Design the shaft that carries and drives one pair of magnetic wheels on a climbing robot.

Measured from the middle between the wheels, this sits on it: two wheel hubs, -60 to 0 and 0 to 60; a spacer ring, 60 to 65; a bearing 6005, 65 to 77; another spacer, 77 to 82; a driven gear, 82 to 124, whose teeth (pitch diameter 106 mm, pressure angle 20°) reach from 82 to 102. Hubs, rings and gear are bored 25 mm; hubs and gear have keyways for 8 x 7 mm keys. At the other end a bearing 6004, bore 20 mm, sits from -77 to -65.

The gear brings 95 N m, 150 at peak. When the wheels are jacked off the wall, their magnets pull with 1,800 N each at ±30. Speed is 10 rpm, in rain and salt air. Both wheels must drive and brake. We build eight a year.

Everything but the smaller bearing has a 25 mm bore, so the shaft is one plain diameter of 24.98 mm with a step down to 20 at -65. It is 205 mm long, turned against a centre from stainless 420, which can be hardened well above the common austenitic grades. It resists salt air less well than they do, so bare surfaces need grease.

Jacking bends it with 1,800 x (71 - 30) = 74 N m, or 59 MPa at a keyway. At peak torque the gear's teeth push with 150 / (0.053 x cos 20°) = 3,010 N, 21 mm outside the middle of the bearing 6005. That bends the shaft with 63 N m at the bearing and 45 at the near wheel. Should both come at once, 119 N m put 95 MPa on that wheel's keyway, and the torque adds 54 MPa of shear there. Together they count as 133 MPa; even annealed, 420 yields only at about 345.

Three keyways, each 40 mm long and 4 deep, are milled in line, one for each hub and one for the gear. At 150 N m the gear's key bears 12,000 / (3 x 32) = 125 MPa.

Two circlip grooves lock the stack. The one at -60 stops the hubs; the one at 124 stops the gear, and through the spacers holds the bearing. No threads or further shoulders are needed.

The part in OpenSCAD (millimetres):

```openscad
// Axle.

$fn = 96;

EDGE = 0.5;  // lead-in of bores, spigots and shaft ends
SLIP = 0.02;  // off a shaft that is pushed in by hand
KEY_WIDTH = 8;  // DIN 6885
KEY_SUNK = 4;  // depth in the shaft
CLIP_GROOVE_D = 23.9;  // DIN 471
CLIP_SLOT = 1.3;
BEARING_BORE = 20;  // 6004
BEARING_WIDTH = 12;
HUB_LENGTH = 60;
AXLE_D = 25;
AXLE_KEY = 40;
FORK_INSIDE = 65;
FORK_THICK = 15;
DRIVE_HUB_LENGTH = 42;
GEAR_GAP = 2;
DRIVE_GEAR_X = FORK_INSIDE + FORK_THICK + GEAR_GAP;

AXLE_KEYS = [-HUB_LENGTH / 2, HUB_LENGTH / 2, DRIVE_GEAR_X + DRIVE_HUB_LENGTH / 2];


// A round-ended key, length along x.
module key_outline(length, width) {
    hull()
        for (side = [-1, 1])
            translate([side * (length - width) / 2, 0])
                circle(d = width);
}


// Keyway on the +x side of a shaft along z.
module keyway(d, length, z) {
    translate([d / 2 - KEY_SUNK, 0, z])
        rotate([0, 90, 0])
            linear_extrude(d)
                key_outline(length, KEY_WIDTH);
}


// Corners of a DIN 471 groove that begins at z.
function clip_groove(r, z) = [
    [r, z],
    [CLIP_GROOVE_D / 2, z],
    [CLIP_GROOVE_D / 2, z + CLIP_SLOT],
    [r, z + CLIP_SLOT]
];


// both wheels are keyed to it, so that both drive and brake; the pair is steered only while it rolls
module axle() {
    spigot = BEARING_BORE / 2;
    middle = (AXLE_D - SLIP) / 2;
    clip = DRIVE_GEAR_X + DRIVE_HUB_LENGTH;
    bottom = -FORK_INSIDE - BEARING_WIDTH;
    top = clip + 4;

    difference() {
        rotate_extrude()
            polygon(concat(
                [
                    [0, bottom],
                    [spigot - EDGE, bottom],
                    [spigot, bottom + EDGE],
                    [spigot, -FORK_INSIDE],
                    [middle - EDGE, -FORK_INSIDE],
                    [middle, -FORK_INSIDE + EDGE]
                ],
                clip_groove(middle, -HUB_LENGTH - CLIP_SLOT),
                clip_groove(middle, clip),
                [
                    [middle, top - EDGE],
                    [middle - EDGE, top],
                    [0, top]
                ]
            ));
        for (z = AXLE_KEYS)
            keyway(AXLE_D, AXLE_KEY, z);
    }
}


axle();
```
